Fixed half of the clamp that holds a MIG torch on a robot. Origin: the torch's axis at the clamp's top; X points away from the robot.

- The robot's bracket ends in shoulders at X = -44 and a dovetail tongue, 30 wide there and 42 wide at X = -27, with 3.5 mm corners. It fills the top 14 mm. One M5 countersunk screw comes down through it at X = -34, with a Ø4 dowel hole 12 to each side.
- The torch wears a Ø40 sleeve. Its 6 mm key reaches X = -23. A collar below and the key's head above leave 28.3 mm between them.
- A loose half closes from +X with two M6 screws at Y = ±26, and must be able to squeeze.
- A hand grip is screwed to either side by two M5 screws at X = -22, 7 above and below mid-height. It is pulled with 400 N along X, 70 mm to the side and 52 mm above the top.
- The bracket is 68 wide.

The grip pulls the block away from the bracket, so I want that pull taken by shape and not by a screw. The block has a matching dovetail pocket, 14 deep, with 0.08 mm of play a side. The M5 screw only draws it up against the tongue, and two pressed Ø4 dowels set its position and, with less play than the dovetail, take the pull first.

It is milled from 6061-T6, tumbled and painted with its fits masked. At 68 wide it is flush with the bracket. At 28 high it fits between the torch's collar and key head with 0.3 mm to spare.

The front face stops at X = -0.5, half a millimetre short of the axis, so the loose half can squeeze the sleeve. A 6.02 mm keyway in the half bore stops the torch from turning.

M6 threads 11.5 deep take the clamp screws. Both sides have M5 threads 9.5 deep, for left- or right-handed users. The top also has two small blind pits.

The model, in CadQuery:

```python
"""Clamp block."""

import math
import cadquery as cq

DOWEL_GRIP = 0.02
KEY_PLAY = 0.02
HOLDER_W = 68
CLAMP_T = 28
CLAMP_REACH = 44
CLAMP_BORE = 40
CLAMP_GAP = 1
CLAMP_SCREW = 6
CLAMP_SCREWS = 52
KEY_W = 6
KEY_DEEP = 3
KEYWAY_W = KEY_W + KEY_PLAY
PIT_D = 4
PIT_DEEP = 5
BLOCK_PITS = [(-23, 13), (-7, -28)]
TONGUE_L, TONGUE_ROOT, TONGUE_TIP, TONGUE_T, TONGUE_R, TONGUE_SCREW, TONGUE_SCREW_X = 17, 30, 42, 14, 3.5, 5, 10
TONGUE_PLAY, TONGUE_DOWEL, TONGUE_DOWEL_L, TONGUE_DOWELS = 0.08, 4, 16, 24  # play a side, and the two dowels that locate the clamp
HANDLE_SCREW_X = -22
HANDLE_SCREWS = 14
HANDLE_SCREW = 5
CLAMP_THREAD_L = 11.5
HANDLE_SCREW_THREAD_L = 9.5
PITCH = {2.5: 0.45, 3: 0.5, 4: 0.7, 5: 0.8, 6: 1, 8: 1.25, 10: 1.5, 12: 1.75, 16: 1.5, 20: 1.5}
AIR = 0.2  # a hole starts this far above its face


def tan(degrees):
    return math.tan(math.radians(degrees))


def core_d(thread):
    return round(thread - PITCH[thread] + 0.001, 2 if thread < 3 else 1)


def core_depth(thread, depth):
    return depth + 2.5 * PITCH[thread]


def pointed(block, places, *steps):
    """Blind holes that end in the drill's point; each step is a diameter and its depth."""
    points, top = [(0, AIR)], AIR
    for d, depth in steps:
        points += [(d / 2, top), (d / 2, -depth)]
        top = -depth
    points.append((0, top - d / 2 / tan(59)))
    tool = cq.Workplane("XZ").polyline(points).close().revolve(360, (0, 0), (0, 1))
    for place in places:
        block = block.cut(tool.val().moved(place))
    return block


def tap(block, places, thread, depth):
    return pointed(block, places, (thread, depth), (core_d(thread), core_depth(thread, depth)))


def ream(block, places, d, depth):
    return pointed(block, places, (d, depth), (round(d - 0.2, 1), depth + 0.5))


DOVETAIL_SCREW_X = TONGUE_SCREW_X - CLAMP_REACH
DOVETAIL_DOWELS = [cq.Location((DOVETAIL_SCREW_X, side * TONGUE_DOWELS / 2, -TONGUE_T)) for side in (-1, 1)]


def dovetail(play=0):
    """The holder's toe: its shoulders on x = 0 and its tongue."""
    root, tip = TONGUE_ROOT / 2 + play, TONGUE_TIP / 2 + play
    return (
        cq.Workplane("XY")
        .polyline([(-20, -HOLDER_W), (0, -HOLDER_W), (0, -root), (TONGUE_L + play, -tip), (TONGUE_L + play, tip), (0, root), (0, HOLDER_W), (-20, HOLDER_W)])
        .close()
        .extrude(-TONGUE_T)
        .edges("|Z")
        .edges(cq.selectors.BoxSelector((-1, -HOLDER_W / 2, -TONGUE_T), (TONGUE_L + 1, HOLDER_W / 2, 0)))
        .fillet(TONGUE_R)
    )


def clamp_screw_places(x):
    return [cq.Location((x, side * CLAMP_SCREWS / 2, -CLAMP_T / 2), (0, 90, 0)) for side in (-1, 1)]


def handle_screw_places(side, y):
    return [cq.Location((HANDLE_SCREW_X, side * y, -CLAMP_T / 2 + k * HANDLE_SCREWS / 2), (-90 * side, 0, 0)) for k in (-1, 1)]


def make_clamp_block():
    # about the torch's axis: half of the bore, with its keyway
    block = (
        cq.Workplane("XY")
        .moveTo(-CLAMP_REACH, 0)
        .rect(CLAMP_REACH - CLAMP_GAP / 2, HOLDER_W, centered=(False, True))
        .extrude(-CLAMP_T)
        .cut(cq.Workplane("XY").circle(CLAMP_BORE / 2).extrude(-CLAMP_T))
        .cut(cq.Workplane("XY").slot2D(CLAMP_BORE + 2 * KEY_DEEP, KEYWAY_W).extrude(-CLAMP_T))
        .cut(dovetail(TONGUE_PLAY).translate((-CLAMP_REACH, 0, 0)))
        .cut(cq.Workplane("XY").center(DOVETAIL_SCREW_X, 0).circle(TONGUE_SCREW / 2).extrude(-CLAMP_T))
    )
    block = ream(block, DOVETAIL_DOWELS, TONGUE_DOWEL - DOWEL_GRIP, TONGUE_DOWEL_L / 2 + 0.5)
    block = pointed(block, [cq.Location((x, y, 0)) for x, y in BLOCK_PITS], (PIT_D, PIT_DEEP))
    block = tap(block, clamp_screw_places(-CLAMP_GAP / 2), CLAMP_SCREW, CLAMP_THREAD_L)
    for side in (-1, 1):  # the handle fits either side
        block = tap(block, handle_screw_places(side, HOLDER_W / 2), HANDLE_SCREW, HANDLE_SCREW_THREAD_L)
    return block


result = make_clamp_block()
```
